The control panel of an indoor tug gets a white cover plate that hides the fittings' feet and lies 7 mm above an aluminium lid. Taking the centre of an 80 mm square speaker as datum, x toward the tug's end, 30 mm buttons stand at (−30, ±84) and (32, ±84), a 40 mm stop button at (−4, −137), and M3 screws at (−64, ±164), (27, ±164) and (62, ±90). Lid screws at (49, ±175) and (107, ±68) must stay in reach, hinges end at x = −120 and a handle begins at x = 85; the plate carries no load, sees 0 to 40 °C, and 200 are needed a year.

Nothing loads this plate, so looks and cutting decide. White acrylic of 3 mm needs no paint, and the laser leaves its edges clean. But the plate is also the background of the red stop button, which ISO 13850 wants yellow, and plain white acrylic would miss that. So a ring of yellow self-adhesive polyester film, 44 mm inside and 60 mm outside, is stuck round that window after cutting. It shows 8 mm of yellow all round, and ends 8 mm from the plate's edge and clear of the screws.

The outline runs from x = −76 to 74 and is 350 mm wide. Its outer corners are cut back, which leaves all four lid screws free. Each fitting has its own window: 33 mm round the buttons, 44 mm round the stop button and 82 mm square round the speaker, so a pressed button cannot rub. The narrowest web between windows is 20.5 mm.

Acrylic grows about 0.047 mm per metre and kelvin more than aluminium. Over the 328 mm between screws and 20 K that is 0.3 mm, so the M3 screws get 4.5 mm holes, with 0.75 mm of play all round.

CAD program (CadQuery, mm):

```python
"""Rear fascia. The speaker's centre is at x = 676, y = 0, and the plate's underside at z = 0."""

import cadquery as cq

SEAM = 1  # gap round the speaker
FASCIA_T = 3
FASCIA_CORNERS = [(710, 175), (750, 94)]
FASCIA_BACK = {"front": 572, "rear": 600}
FASCIA_SCREWS = {end: [(x, s * y) for x, y in spots for s in (-1, 1)] for end, spots in
                 {"front": ((591, 164), (703, 164), (734, 108)), "rear": ((612, 164), (703, 164), (738, 90))}.items()}
BUTTONS = {"front": {"red": (717, -63), "green": (717, 63), "white": (686, 98), "yellow": (602, 98)},
           "rear": {"red": (708, -84), "green": (646, -84), "black": (708, 84), "yellow": (646, 84)}}
STOPS = {"front": (685, -128), "rear": (672, -137)}
BUTTON_WINDOW, STOP_WINDOW = 33, 44
SPEAKER_X = 676
SPEAKER = 80
CLEAR = {3: 3.4, 4: 4.5, 5: 5.5, 6: 6.6, 8: 9}  # ISO 273 clearance holes


def both_sides(corners):
    """An outline that is symmetric about x, from its corners at +y."""
    return [(x, -y) for x, y in corners] + list(corners)[::-1]


end = "rear"
windows = [((SPEAKER_X, 0), (SPEAKER, SPEAKER))]

plate = (
    cq.Workplane("XY")
    .polyline(both_sides([(FASCIA_BACK[end], FASCIA_CORNERS[0][1]), *FASCIA_CORNERS]))
    .close()
    .extrude(FASCIA_T)
    .edges("|Z")
    .fillet(3)
    .faces(">Z")
    .workplane(origin=(0, 0, 0))
    .pushPoints(list(BUTTONS[end].values()))
    .hole(BUTTON_WINDOW)
    .pushPoints([STOPS[end]])
    .hole(STOP_WINDOW)  # a yellow film ring, 60 mm outside, is stuck round it
    .pushPoints(FASCIA_SCREWS[end])
    .hole(CLEAR[4])  # wide, as acrylic grows more than the lid
)
for at, (dx, dy) in windows:
    window = (
        cq.Workplane("XY")
        .center(*at)
        .rect(dx + 2 * SEAM, dy + 2 * SEAM)
        .extrude(FASCIA_T)
        .edges("|Z")
        .fillet(1.5)
    )
    plate = plate.cut(window)

result = plate
```
